In an outrunner motor for a racing drone, this cap joins the spinning ring of magnets to the shaft and the propeller. Heights z are from the motor's seat.

- Steel ring: 14.2 mm outside, 12.8 mm bore, top at z 10.9; fitted from below
- Twelve magnets, 2.45 mm wide, glued inside the ring with their tops at z 10; they need even spacing
- Shaft: 1.5 mm, with a knurl of 1.55 to 1.60 mm, and a collar whose top is at z 11.6
- Windings reach z 11.05 and mustn't touch
- Propeller seats at z 14, on two M2 screws 5 mm apart that enter 2 mm
- 38,000 rpm, peak torque 25 mN m, lift 1.8 N
- The stator's heat must escape upwards
- Made 40,000 times a year

At 38,000 rpm everything must run true, so I turn the spigot and the shaft hole in one holding, from aluminium 6061. Comb, slots and threads follow on the mill.

The spigot is 12.83 mm, held to ±0.007 mm. With an equally close ring that leaves 0.016 to 0.044 mm of interference. The shaft hole, 1.50 to 1.53 mm, grips the knurl by 0.02 to 0.10 mm, and the collar stops the cap at z 11.6. That is also its roof, 0.55 mm above the windings.

Below the spigot hangs a comb, 0.8 mm deep, with twelve notches of 2.5 mm. Each takes the top of a magnet with 0.05 mm to spare, so spacing and height need no jig.

The propeller screws have 2.4 mm of thread. At peak torque each carries 25 / (2 x 2.5) = 5 N, so two are ample. Six curved slots let the air through. The top slopes up to a raised seat, 8 mm across, for the hub.

The part in CadQuery (millimetres):

```python
"""Bell cap. Takes the shaft, the rotor ring and the propeller's two screws; six slots let the air through. A comb under the spigot spaces and stops the magnets"""

import math

import cadquery as cq

SIDES = (1, -1)
M2 = 2
MOTOR_D, MOTOR_H = 14.2, 14
SHAFT_D = 1.5
TUBE_TOP = 11.1
AIR_SLOT_R = 5
CAP_SLOTS = (6, 28, 1.5, 30)
STATOR_H = 6
STATOR_Z = 4
POLES = 12
RING_BORE, RING_Z, RING_H = 12.8, 2.9, 8
SPIGOT_PRESS, SPIGOT_LEAD, CAP_BORE = 0.03, 0.2, 11.7
COMB_D, COMB_H, COMB_NOTCH = 12.7, 0.8, 2.5
MAGNET_TOP = STATOR_Z + STATOR_H
COLLAR_H = 0.5
CAP_ROOF = TUBE_TOP + COLLAR_H
CAP_SHOULDER, CAP_SEAT_D, CAP_SEAT_H = 12.7, 8, 0.3
PROP_SCREW_PITCH = 5
PROP_HOLES = [(side * PROP_SCREW_PITCH / 2, 0) for side in SIDES]


def turned(profile):
    """A half section through (radius, z)."""
    return cq.Workplane("XZ").polyline(profile).close().revolve(360, (0, 0), (0, 1))


def polar(radius, angle):
    return radius * math.cos(math.radians(angle)), radius * math.sin(math.radians(angle))


def air_slots(count, arc, width, first):
    inner, outer = AIR_SLOT_R - width / 2, AIR_SLOT_R + width / 2
    slots = cq.Workplane("XY")
    for k in range(count):
        middle = first + 360 * k / count
        start, end = middle - arc / 2, middle + arc / 2
        slots = (
            slots.moveTo(*polar(outer, start))
            .threePointArc(polar(outer, middle), polar(outer, end))
            .tangentArcPoint(polar(inner, end), relative=False)
            .threePointArc(polar(inner, middle), polar(inner, start))
            .tangentArcPoint(polar(outer, start), relative=False)
            .close()
        )
    return slots.extrude(MOTOR_H)


spigot, seam, foot = (RING_BORE + SPIGOT_PRESS) / 2, RING_Z + RING_H, MAGNET_TOP - COMB_H
cap = turned([
    (SHAFT_D / 2, CAP_ROOF), (CAP_BORE / 2, CAP_ROOF), (CAP_BORE / 2, foot), (COMB_D / 2 - SPIGOT_LEAD, foot), (COMB_D / 2, foot + SPIGOT_LEAD),
    (COMB_D / 2, MAGNET_TOP), (spigot, MAGNET_TOP + SPIGOT_LEAD), (spigot, seam), (MOTOR_D / 2, seam), (MOTOR_D / 2, CAP_SHOULDER),
    (CAP_SEAT_D / 2, MOTOR_H - CAP_SEAT_H), (CAP_SEAT_D / 2, MOTOR_H), (SHAFT_D / 2, MOTOR_H)])
notches = cq.Workplane("XY").polarArray(CAP_BORE / 2, 0, 360, POLES).rect(2, COMB_NOTCH).extrude(MAGNET_TOP)
cap = cap.cut(notches).cut(air_slots(*CAP_SLOTS))
cap = cap.cut(cq.Workplane("XY").pushPoints(PROP_HOLES).circle(M2 / 2).extrude(MOTOR_H))

result = cap
```
